- Six lines enter a cable chain at its fixed end. This part holds them down there, so that the chain's movement doesn't pull at the connectors.
- Datum: middle of the clamp's opening y = 0, floor z = 0.
- The lines lie side by side on a flat floor at z 9.5: an air tube of 6 mm at y -10.4; cables of 3 mm at -4.9, 3.5 mm at -0.9, 3.5 mm at 3.4 and 2.5 mm at 7.1; an earth lead of 2 mm at 10.3.
- A metal clamp closes over them. Its opening is 29 mm wide, with its ceiling at z 26 and 3 mm radii in the upper corners; it is 12 mm long along the lines.
- Every line must be gripped, thick or thin, and the tube must stay open.
- Indoor use, 200 a year.

A flat pad would crush the 6 mm tube before it touched the 2 mm lead. This one has a stepped underside, with one step for each line, set 0.8 mm lower than that line's top. Every line therefore gets the same squeeze.

The material is CR rubber. It fills the clamp up to the ceiling, so 11 to 15 mm of rubber stands over each line, and 0.8 mm compresses it by only 5 to 7%. That keeps the pressure on the tube low.

The profile is the same all the way through, so the pad is cut flat from 10 mm sheet, with no mould. At 10 mm long it sits inside the 12 mm clamp with 1 mm to spare at each end. Its upper corners are rounded to 3 mm to match the clamp's.

CAD program (CadQuery, mm):

```python
"""Cable pad, drawn where it sits in the product: the middle of the clamp's opening is at y = -64.1 here, not at 0. Heights z are the same."""

import cadquery as cq

FOOT_Y, FOOT_H = -42, 10
TABLE_Y = (-44.5, 38.5)
LINK_W = 37
CLIP_T = 1
POST_L = LINK_W + 0.2  # a post on which the chain's moving end turns, with 0.2 of play
CHAIN_Y = TABLE_Y[0] - CLIP_T - POST_L / 2
CLAMP_X, CLAMP_Z, CLAMP_LEG, CLAMP_BAR, CLAMP_R = (-178, -166), (0.5, 31), 4, 5, 3
ANCHOR_AT = (sum(CLAMP_X) / 2, FOOT_Y, FOOT_H / 2)
CABLE_FLOOR = 9.5
PAD_T = 10
PAD_SQUEEZE = 0.8
LANES = {"air": (6, -74.5), "hall": (3, -69), "motor": (3.5, -65), "encoder": (3.5, -60.7), "limits": (2.5, -57), "earth": (2, -53.8)}  # diameter, y


def about(middle, size):
    return middle - size / 2, middle + size / 2


def pad_outline():
    """The rubber pad in y and z: it holds the cables and the tube down on the chain's foot."""
    (y0, y1), top = about(CHAIN_Y, LINK_W - 2 * CLAMP_LEG), CLAMP_Z[1] - CLAMP_BAR
    lanes = list(LANES.values())
    steps = [y0, *[(a + d / 2 + b - e / 2) / 2 for (d, a), (e, b) in zip(lanes, lanes[1:])], y1]
    underside = [(y, CABLE_FLOOR + d - PAD_SQUEEZE) for k, (d, _) in enumerate(lanes) for y in steps[k:k + 2]]
    return [*dict.fromkeys(underside), (y1, top), (y0, top)]


pad = (
    cq.Workplane("YZ", origin=(ANCHOR_AT[0] - PAD_T / 2, 0, 0))
    .polyline(pad_outline())
    .close()
    .extrude(PAD_T)
    .faces(">Z")
    .edges("|X")
    .fillet(CLAMP_R)
)

result = pad
```
